An electrical box 254 mm wide and 326 long, open at the top, needs a lid that a person lifts to change fuses.

Measured from the outside of the front wall, the box's centre line and the top edge of its walls:

- Hinge pins, 6 mm thick, stand out from both side walls, 333.5 back and 9.5 down. The lid opens 100°.
- A spring hook, 3 mm thick, comes up through the lid 9 back. Its shank's holding face is 18.5 left of centre and its barb points 3 to the right. To release, it leans left as far as 39.
- An override screw with an 8 mm shank turns in the lid, 90 right and 44 back.
- No opening may admit a 12 mm finger. Indoors, no sealing.
- A light spring pushes up under the lid.
- An M4 earth stud is welded under the lid, 20 left and 285 back, for a strap to the box.

The yearly need is 3,000.

The lid needs stiffness, an overlap and hinge ears, and a shallow tray gives all three. It is 1.5 mm DC01, laser cut, with four lips bent on the brake and powder coated. The earth stud is welded on before coating and masked, because coated ears on loose pins are no sure earth. It is a bought part and is not drawn here.

The lips are 13 mm deep overall and overlap the walls by 11.5, with 1 mm of gap to allow for paint and bending. The outside is then 259 × 331 mm, without the hinge ears.

The side lips run back into round ears, 16 mm across, that carry the hinge holes. Making the ears part of the lips saves two brackets and their welds.

The hook's slot is 24 × 6 mm. Its right edge stands 0.5 mm from the shank, so the barb overlaps it by 2.5. To the left it leaves room for the hook to lean away. At 6 mm wide it still keeps a finger out. The override screw turns in an 8.3 mm hole.

The part in build123d (millimetres):

```python
"""Cover, shut on its box. Heights count from the underside of the box, whose walls end at 178.5; x and y are as in the brief."""

from build123d import *

SHEET = 1.5
LEVER = 3
PIVOT_HOLE = 8.3
WIDTH, LENGTH, HEIGHT = 254, 326, 180
LIP, LIP_GAP = 13, 1
HINGE_Y = LENGTH + 7.5
HINGE_Z = 169
LEVER_Y = 10.5
LATCH_PIVOT = (-17, 160)
LATCH_SLOT = (-25, -1)
DEFEAT_AT = (90, 44)


def bent(t, *points, radius=None):
    """Section of a bent sheet from the corners of its middle line; radius is the middle line's, and without it the inside radius is t."""
    with BuildLine() as middle:
        FilletPolyline(*points, radius=radius or 1.5 * t)
    skin = middle.wire().offset_2d(t / 2, side=Side.LEFT, closed=False)
    other = middle.wire().offset_2d(t / 2, side=Side.RIGHT, closed=False)
    ends = [Edge.make_line(skin @ u, min(other @ 0, other @ 1, key=lambda p: (p - skin @ u).length)) for u in (0, 1)]
    face = Face(Wire([*skin.edges(), *other.edges(), *ends]))
    return face if face.normal_at().Z > 0 else -face


def both_sides(*points):
    return [*[(-x, y) for x, y in reversed(points)], *points]


half, top = WIDTH / 2 + LIP_GAP + SHEET / 2, HEIGHT - SHEET / 2
front, rear, radius = -LIP_GAP - SHEET / 2, LENGTH + LIP_GAP + SHEET / 2, LIP_GAP + SHEET / 2
hem, root = HEIGHT - LIP, HEIGHT - SHEET - LIP_GAP - 1.5
with BuildPart() as cover:
    with BuildSketch(Plane.XZ):
        add(bent(SHEET, *both_sides((half, top), (half, hem)), radius=radius))
    extrude(amount=-LENGTH)
    for y, way, reach in ((front, 1, WIDTH / 2), (rear, -1, WIDTH / 2 - 2.5)):
        with BuildSketch(Plane.YZ):
            add(bent(SHEET, (y, hem), (y, top), (y + way * 5, top), radius=radius))
        extrude(amount=reach, both=True)
    for x in (-half, half):
        with BuildSketch(Plane.YZ.offset(x)):
            Polygon((front - SHEET / 2, hem), (HINGE_Y - 30, hem), (HINGE_Y - 2, HINGE_Z - 7.5), (HINGE_Y, root - 0.5),
                    (front - SHEET / 2, root - 0.5), align=None)
            with Locations((HINGE_Y, HINGE_Z)):  # hinge ear
                Circle(8)
                Circle(3.15, mode=Mode.SUBTRACT)
        extrude(amount=SHEET / 2, both=True)
    with BuildSketch(Plane.XY.offset(HEIGHT)):
        with Locations((LATCH_PIVOT[0] + sum(LATCH_SLOT) / 2, LEVER_Y - LEVER / 2)):
            RectangleRounded(LATCH_SLOT[1] - LATCH_SLOT[0], 6, 0.8)
        with Locations(DEFEAT_AT):
            Circle(PIVOT_HOLE / 2)
    extrude(amount=-SHEET, mode=Mode.SUBTRACT)

result = cover.part
```
